This is the visible foot of a museum sculpture. It hides an anchored steel base plate, and visitors may stand on it. One a year, indoors.

Datum: mast axis, floor, front toward -y; everything is symmetrical in x.
- Base plate, 12 mm thick: corners at (188, -688), (298, -370), (298, 168), (208, 258), plus a 90 mm wide strap at y = -456 out to x = 377. M8 threads at (205, -470) and (235, 165).
- Anchors stand up from it at (120, -440), (235, -100) and (120, 170); ribs reach 170 mm from the axis.
- Steel sleeves, 42.4 mm across and 67 mm high, at (332, -456); a 128 mm collar rests on the top face round each.
- The neck stands on the top face at 68 mm.
- Shoulders stand beside it from y = -262 back; their inner faces lean in from x = 353 at the floor to x = 345 at 68 mm up.
- It must go on after the base is anchored, over supports on the mast that reach from y = -440 to y = 229.

A thick one-off, pocketed below and chamfered above, suits MDF on the router: first from below, then from above.

The underside has a 12 mm pocket with 2 mm of play round the base plate and its strap, so the rim rests on the floor and carries whoever steps on it. A large opening in the middle, 705 mm long, passes the mast's 669 mm of supports and clears ribs and anchors; 56 mm holes clear the sleeves. In its place the opening ends at y = 215, 14 mm short of the rear supports, so the plinth comes down 30 mm further back and moves forward below them, before it drops over the sleeves.

The outline is 868 mm across at two lobes of 102 mm radius, which leave a margin round each collar. Behind y = -266 it steps in to x = 345 and clears the shoulders. Four M8 bolts pass 11 mm holes, since a welded base won't hit its positions exactly. The top edge has a 14 mm chamfer.

CAD program (FreeCAD, mm):

```python
"""Plinth."""

import math
import FreeCAD as App
import Part
from FreeCAD import Vector

FLANGE_TOP = 1550
PLINTH_H = 68
NECK_SIDE_X = 345
PLINTH_NOSE, PLINTH_CORNER, PLINTH_SIDE, PLINTH_STEP, PLINTH_BACK, PLINTH_CHAMFER, LOBE_R = -768, (243, -732), 420, -266, 300, 14, 102
BASE_T = 12
SLEEVE_ROOM = 56
BASE_LOBE_R = 45
SOCKET_BASE = 16
SOCKET_FLOAT = 4
HOSE_TOP = FLANGE_TOP - SOCKET_BASE - SOCKET_FLOAT
SILVER_PATH = [(332, -456, BASE_T), (332, -456, 275), (396, -10, 640), (175, 400, 1225), (175, 400, HOSE_TOP)]
SETTING_HOLE = 11  # for an M8 through MDF, under a heavy washer: it takes up the weldment's tolerance
BASE_PLAY, BASE_OUTLINE = 2, [(188, -688, 30), (298, -370, 30), (298, 168, 30), (208, 258, 30)]
PLINTH_OPENING, PLINTH_BOLTS = [(165, -490, 30), (275, -250, 30), (275, 60, 30), (170, 215, 30)], [(205, -470), (235, 165)]


def rounded(corners):
    """A flat face through corners (x, y, radius)."""
    points, edges = [Vector(c[0], c[1], 0) for c in corners], []
    arcs = [bend(points[i - 1], p, points[(i + 1) % len(points)], corners[i][2]) for i, p in enumerate(points)]
    for before, arc in zip(arcs[-1:] + arcs, arcs):
        edges.append(Part.LineSegment(before[-1], arc[0]).toShape())
        edges.append(Part.Arc(*arc).toShape())
    return Part.Face(Part.Wire(edges))


def bend(a, b, c, radius):
    """Start, middle and end of the arc that rounds the corner b."""
    u, w = (a - b).normalize(), (c - b).normalize()
    half = u.getAngle(w) / 2
    return [b + u * (radius / math.tan(half)), b + (u + w).normalize() * (radius / math.sin(half) - radius), b + w * (radius / math.tan(half))]


def both(half):
    """A symmetric outline from its right half."""
    return half + [(-c[0], *c[1:]) for c in half[::-1] if c[0]]


def plinth_outline():
    x, y, _ = SILVER_PATH[0]
    # The lobe meets the slanted front edge at low and the side at high
    inner = Vector(x - 30, y - 60, 0)
    u = (Vector(PLINTH_CORNER[0], PLINTH_CORNER[1], 0) - inner).normalize()
    m = inner - Vector(x, y, 0)
    low = inner + u * (math.sqrt(m.dot(u) ** 2 - m.dot(m) + LOBE_R ** 2) - m.dot(u))
    high = y + math.sqrt(LOBE_R ** 2 - (PLINTH_SIDE - x) ** 2)
    half = [(PLINTH_CORNER[0], PLINTH_CORNER[1]), (low.x, low.y), (PLINTH_SIDE, high), (PLINTH_SIDE, PLINTH_STEP), (NECK_SIDE_X, PLINTH_STEP),
            (NECK_SIDE_X, PLINTH_BACK - 110), (NECK_SIDE_X - 110, PLINTH_BACK)]
    points = [Vector(px, py, 0) for px, py in both(half)]
    edges = [Part.LineSegment(a, b).toShape() for a, b in zip(points, points[1:])]
    edges[1] = Part.Arc(points[1], Vector(x + LOBE_R, y, 0), points[2]).toShape()
    edges[-2] = Part.Arc(points[-3], Vector(-x - LOBE_R, y, 0), points[-2]).toShape()
    edges.append(Part.Arc(points[-1], Vector(0, PLINTH_NOSE, 0), points[0]).toShape())
    return Part.Face(Part.Wire(edges))


def plinth_pocket():
    return rounded(both(BASE_OUTLINE)).makeOffset2D(BASE_PLAY)


def base_lobes(play=0):
    """They carry the silver hoses' sleeves"""
    x, y, _ = SILVER_PATH[0]
    r = BASE_LOBE_R + play
    return Part.Face(Part.Wire([
        Part.LineSegment(Vector(-x, y - r, 0), Vector(x, y - r, 0)).toShape(),
        Part.Arc(Vector(x, y - r, 0), Vector(x + r, y, 0), Vector(x, y + r, 0)).toShape(),
        Part.LineSegment(Vector(x, y + r, 0), Vector(-x, y + r, 0)).toShape(),
        Part.Arc(Vector(-x, y + r, 0), Vector(-x - r, y, 0), Vector(-x, y - r, 0)).toShape(),
    ]))


part = plinth_outline().extrude(Vector(0, 0, PLINTH_H))
upright = [e for e in part.Edges if e.BoundBox.ZLength > PLINTH_H / 2]
part = part.makeFillet(PLINTH_CHAMFER + 3, upright)
top = [e for e in part.Edges if e.CenterOfMass.z > PLINTH_H - 0.01]
part = part.makeChamfer(PLINTH_CHAMFER, top)

for pocket in (plinth_pocket(), base_lobes(BASE_PLAY)):
    part = part.cut(pocket.extrude(Vector(0, 0, BASE_T)))
part = part.cut(rounded(both(PLINTH_OPENING)).extrude(Vector(0, 0, PLINTH_H)))
for x, y in both([SILVER_PATH[0][:2]]):
    part = part.cut(Part.makeCylinder(SLEEVE_ROOM / 2, PLINTH_H, Vector(x, y, 0)))
for x, y in both(PLINTH_BOLTS):
    part = part.cut(Part.makeCylinder(SETTING_HOLE / 2, PLINTH_H, Vector(x, y, 0)))

result = part.removeSplitter()
Part.show(result)
```
